Two side plates of a robot's track must stand exactly 45 mm apart, face to face, at four places where no truss joins them. Design the distance piece for these places; with two tracks a robot and 40 robots a year, 320 are needed. At each end an M3 screw comes through a 3.4 mm hole in the plate, or at one of the four places a slot of that width and 9 mm of travel, reaches up to 7.5 mm beyond the plate's inner face and clamps with about 1.5 kN. The track runs in wet vessels at 0 to 50 °C.

Only the length matters to the plates, so this is a plain round bar of 6061-T6, faced to 45 mm on the lathe and anodised against the wet.

Each end has an M3 thread 9 mm deep, which leaves 1.5 mm beyond the longest screw; the core hole runs 1 mm further for the tap. A diameter of 8 mm leaves 2.5 mm of wall round the thread. The clamped section there is π/4 × (8² − 3²) = 43 mm², so 1.5 kN gives 35 MPa, far below yield. On the slot the end bears on at least π/4 × 7.2² − 3.4 × 7.2 = 16 mm², which makes at most 92 MPa, a third of yield.

The outer edges are broken by 0.4 mm, so that no burr there holds the end off its plate. Round a sharp thread mouth the tap would raise a burr that the plate's hole clears by only 0.2 mm a side, so both mouths are countersunk at 90° to 3.4 mm, as wide as that hole. Both ends are alike, and the piece can go in either way round.

The model, in FreeCAD:

```python
"""Track spacer."""

import FreeCAD as App
import Part
from FreeCAD import Vector

PITCH = {3: 0.5, 4: 0.7, 5: 0.8, 6: 1, 8: 1.25}  # metric coarse threads
CLEAR = {3: 3.4, 4: 4.5, 5: 5.5, 6: 6.6}  # clearance holes
EDGE = 0.4  # lead-in on shafts and bores
TRACK_GAP = 45
SPACER_D = 8


def bore(diameter, depth, origin, z_dir):
    return Part.makeCylinder(diameter / 2, depth, origin, -z_dir)


def sink(diameter, across, origin, z_dir):
    """A 90 degree countersink that opens a hole's mouth."""
    return Part.makeCone(across / 2, diameter / 2, (across - diameter) / 2, origin, -z_dir)


def tap(size, depth, origin, z_dir):
    """A blind thread, and the core hole's run-out under it."""
    thread = bore(size, depth, origin, z_dir)
    return thread.fuse(bore(core(size), depth + 2 * PITCH[size], origin, z_dir))


def core(size):
    return round(size - PITCH[size], 1)


SPACER_THREAD = 9

spacer = Part.makeCylinder(SPACER_D / 2, TRACK_GAP, Vector(0, 0, -TRACK_GAP / 2))
spacer = spacer.makeChamfer(EDGE, [e for e in spacer.Edges if isinstance(e.Curve, Part.Circle)])

for way in (-1, 1):
    origin, z_dir = Vector(0, 0, way * TRACK_GAP / 2), Vector(0, 0, way)
    spacer = spacer.cut(tap(3, SPACER_THREAD, origin, z_dir))
    spacer = spacer.cut(sink(3, CLEAR[3], origin, z_dir))  # no burr stands on the end, outside the plate's hole

result = spacer.removeSplitter()
Part.show(result)
```
